Inside a mower's electrics box, the 1.5 mm front wall needs stiffening, and a cable loom needs an anchor before it leaves. One piece on each side should do both; 800 a year. Datum: x inward from the wall's inner face, y from the machine's middle, z from the ground.

- Outside the wall a 25 mm square arm joins at y 268, z 510 to 535. A person leaning on it brings in 79 N m, shared with the box's side at y 293.5.
- The wall is bolted to the frame at y 270, z 352 and 398.
- The loom, 16 or 25 mm thick, leaves by a grommet at y 266, z 483, whose flange is 48 mm across.
- The loom is tied at x 46.5 against a face at y 240, with a strap 4.8 mm wide.
- The lid's underside is at z 533.5.
- The strap must not slip off or be cut by vibration.

Set on edge against the wall, a flat plate is stiff in the direction in which the arm bends it. This one is 2 mm DC01, laser-cut and welded on, with no bends. It runs from z 345, beside the lower bolts, to z 530, just under the lid, so it joins the arm's height to the bolts. It is 30 mm deep in its upper half, where the arm's moment enters, and tapers to 8 mm at the foot. Its stiffness under a leaning person is still to be tested.

With its outer face at y 240, it stands 2 mm clear of the grommet's flange, as near the arm as the grommet allows.

At the loom's height a tab reaches in to x 58. Its neck is 10 mm wide from x 30 to 52, which gives the strap its place at 46.5. The 18 mm head beyond stops the strap slipping off. The corners are rounded and the edges tumbled before coating, so that they do not cut strap or cable.

The model, in build123d:

```python
"""Wall rib, drawn lying flat: x inward from the wall's inner face, y up from the loom's height (the brief's z 483), z through the thickness from the plate's middle (the brief's y 239)."""

import math
from build123d import *

GROMMET_Z = 483
TAB_L = 58
TAB_W = 10
TAB_T = 2
TAB_HEAD = (6, 18)
WALL_RIB = (30, 345, 530)  # the rib's depth from the wall, then the heights of its foot and top above the ground


def outline(corners):
    """A face through corners (x, y), or (x, y, radius) where one is rounded."""
    points = [Vector(c[0], c[1]) for c in corners]
    if sum(a.cross(b).Z for a, b in zip(points, points[1:] + points[:1])) < 0:
        return outline(corners[::-1])
    ends, edges = [], []
    for k, (corner, p) in enumerate(zip(corners, points)):
        back, on = (points[k - 1] - p).normalized(), (points[(k + 1) % len(points)] - p).normalized()
        radius, half = corner[2] if len(corner) > 2 else 0, math.acos(max(-1, back.dot(on))) / 2
        ends.append((p + back * (radius / math.tan(half)), p + on * (radius / math.tan(half))))
        if radius:
            edges.append(Edge.make_three_point_arc(ends[-1][0], p + (back + on).normalized() * (radius / math.sin(half) - radius), ends[-1][1]))
    edges += [Edge.make_line(a[1], b[0]) for a, b in zip(ends, ends[1:] + ends[:1]) if (a[1] - b[0]).length > 1e-6]
    face = Face(Wire(edges))
    return face if face.normal_at().Z > 0 else -face


deep, foot, top = WALL_RIB
neck = TAB_L - TAB_HEAD[0]
half = [(deep, TAB_W / 2, 3), (neck, TAB_W / 2, 1), (neck, TAB_HEAD[1] / 2, 2), (TAB_L, TAB_HEAD[1] / 2, 2)]
tab = [(c[0], -c[1], *c[2:]) for c in half] + half[::-1]
with BuildPart() as rib:
    with BuildSketch():
        add(outline([(0, foot - GROMMET_Z), (8, foot - GROMMET_Z), (deep, -40, 20), *tab, (deep, top - GROMMET_Z, 8), (0, top - GROMMET_Z)]))
    extrude(amount=TAB_T / 2, both=True)

result = rib.part
```
